Each end of a 22 x 58 fuse link needs a contact that the holder's sprung clip grips. That makes 1,000,000 a year. Take the link's end plane as zero and measure inward.

The clip wants 22.2 ± 0.1 mm across, and a contact 14.5 to 16.2 mm long. The contact goes over a tinned copper cup fixed on the ceramic body. That cup is 21.18 mm across from 1.75 to 13.95 mm, with a 0.8 mm corner and a flat end at 0.95 mm. A welded tab on that end rises to 0.80 mm, or to 0.52 mm when the body is long, and mustn't be pressed on. From 14.5 mm the bare ceramic is up to 21.01 mm across.

It carries 16 A indoors, keeps the sand filling in, and must stay on against the pressure pulse of a 50 kA fault. Nothing may be added outside the contact diameter.

With no room outside for a screw, and no groove in the ceramic for a crimp, the cap holds by a press fit. It is a plain copper cup, drawn and ironed from strip and left hard, with a 0.5 mm wall.

The bore is 21.10 mm, or 21.09 once nickel plated, so it grips the inner cup by 0.09 mm. That stretches the wall to about yield. At 250 MPa and friction of 0.2, the 12.2 mm of contact holds about 1.9 kN; a breaking test must show that this is enough. The outside grows from 22.10 mm as drawn to 22.20 as fitted, which is what the clip wants.

The 0.5 mm floor just clears the tab on the longest body. At 15 mm long, the cap laps 0.5 mm over the ceramic without touching it. The end corner is 1.2 mm outside and 0.7 inside. The rim is rounded to 0.15 mm, which leads the cap on.

CAD program (CadQuery, mm):

```python
"""Outer cap."""

import cadquery as cq

CONTACT_D = 22.2  # fitted and plated; seat and walls hold 0.01 each, which takes 0.05 of the 0.1 allowed
CAP_L = 15
CAP_T = 0.5
CAP_R = 1.2
RIM_R = 0.15  # tumbled; it also leads the cap on
NICKEL_UM = 5
INNER_T = 0.35
TIN_UM = 3
PLATING = 4 * (NICKEL_UM + TIN_UM) / 1000  # of both caps, on the diameter; it tightens the outer cap's fit by 0.02
SEAT_D = round(CONTACT_D - PLATING - 2 * (CAP_T + INNER_T), 2)
CAP_FIT = 0.07  # the outer cap on the fitted inner cap, whose swell is counted in
CAP_D = SEAT_D + 2 * (INNER_T + CAP_T) - CAP_FIT


def cup(diameter, length, wall, corner):
    """A drawn cup that stands on z = 0, with its mouth up."""
    return (
        cq.Workplane("XY")
        .circle(diameter / 2)
        .extrude(length)
        .faces("<Z")
        .edges()
        .fillet(corner)
        .faces(">Z")
        .shell(-wall)
    )


cap = cup(CAP_D, CAP_L, CAP_T, CAP_R).faces(">Z").edges().fillet(RIM_R)

result = cap
```
